This fitting ends a drone's arm and carries the rotor. Datum: centre of the arm's end face, x outward, z up; mm.
- Arm: upright oval laminate tube, 24 × 38, wall 1.5, to be joined for good.
- Motor plate: 5 thick, 24 wide at its tongue, underside at z = −2, inner end at x = 6.3. M3 screws from above at x = 10 and 19, y = ±7, reach 7 below the plate.
- Rotor axis at x = 44, thrust 34 N upward.
- Motor lead at z = 10.5: its connector, 10 across, must pass from inside the tube. A bush for a 10.5 hole closes it.
- Lamp lead at z = −12: connector 6 across, bush for a 6.5 hole.
- Lamp, on four arms of the six: against the underside of the motor plate, 41 across round the rotor axis, so it begins at x = 23.5.
- It stands in the rotor's wash, in rain; weight at the tip counts.
- 900 a year.

Thrust puts 34 N × 44 mm = 1.5 N m on the joint with the tube. A 16 mm spigot, bonded with a 0.1 mm gap, offers about 1,500 mm² of glue, far more than that needs. I mill the piece from 6061-T6 because it needs a flat seat and good threads.

The spigot is hollow, with a 1.3 mm wall, which saves weight and lets the connectors through. A collar of the arm's own section covers the tube's end.

Outside it, a nose runs 23 mm out under the motor plate, with its seat at z = −2. Its underside slopes up toward the tip to shed weight, but leaves 7.3 mm of metal on the axes of the outer screws, which reach 7 mm.

The 10.5 mm hole passes above the plate. The 6.5 mm hole passes below the seat, between the two rows of screws, and comes out in the slope.

CAD program (CadQuery, mm):

```python
"""Arm plug."""

import cadquery as cq

BOND = 0.1  # glue line
ARM_W, ARM_H, TUBE_WALL = 24, 38, 1.5
PLUG_SPIGOT, PLUG_WALL, PLUG_FLOOR, PLUG_COLLAR, PLUG_NOSE, PLUG_STEP = 16, 1.4, 1, 2, 23, 6
PLUG_CHIN, PLUG_SHELF, PLUG_BROW = -7, -2, 9
PHASE_Z, PHASE_HOLE, LAMP_WIRE_Z, LAMP_WIRE_HOLE = 10.5, 10.5, -12, 6.5  # each hole passes its lead's plug, once the slit bush is out
TONGUE_SCREWS = [(x, j * 7) for x in (10, 19) for j in (1, -1)]


def bore(points, d, z0, z1):
    """Upright cylinders from z0 to z1, to be cut from the part that is being built, or added to it."""
    return cq.Workplane("XY", origin=(0, 0, z0)).pushPoints(points).circle(d / 2).extrude(z1 - z0)


def oval_bar(grow, x0, x1):
    """The arm's section, upright, from x0 to x1."""
    return (
        cq.Workplane("YZ", origin=(x0, 0, 0))
        .slot2D(ARM_H + 2 * grow, ARM_W + 2 * grow, 90)
        .extrude(x1 - x0)
    )


profile = (
    cq.Workplane("XZ")
    .polyline([
        (0, -ARM_H / 2),
        (PLUG_COLLAR, -ARM_H / 2),
        (PLUG_NOSE, PLUG_CHIN),
        (PLUG_NOSE, PLUG_SHELF),
        (PLUG_STEP, PLUG_SHELF),
        (PLUG_STEP, PLUG_BROW),
        (PLUG_COLLAR, ARM_H / 2),
        (0, ARM_H / 2),
    ])
    .close()
    .extrude(ARM_W, both=True)
)

plug = (
    oval_bar(0, 0, PLUG_NOSE)
    .intersect(profile)
    .union(oval_bar(-TUBE_WALL - BOND, -PLUG_SPIGOT, 0))
    .faces("<X").edges().chamfer(0.4)
    .cut(oval_bar(-TUBE_WALL - PLUG_WALL, -PLUG_SPIGOT, PLUG_FLOOR))
)
for z, d in ((PHASE_Z, PHASE_HOLE), (LAMP_WIRE_Z, LAMP_WIRE_HOLE)):
    plug = plug.cut(cq.Workplane("YZ", origin=(0, 0, z)).circle(d / 2).extrude(PLUG_NOSE, both=True))
plug = plug.cut(bore(TONGUE_SCREWS, 3, -ARM_H / 2, PLUG_SHELF))

result = plug
```
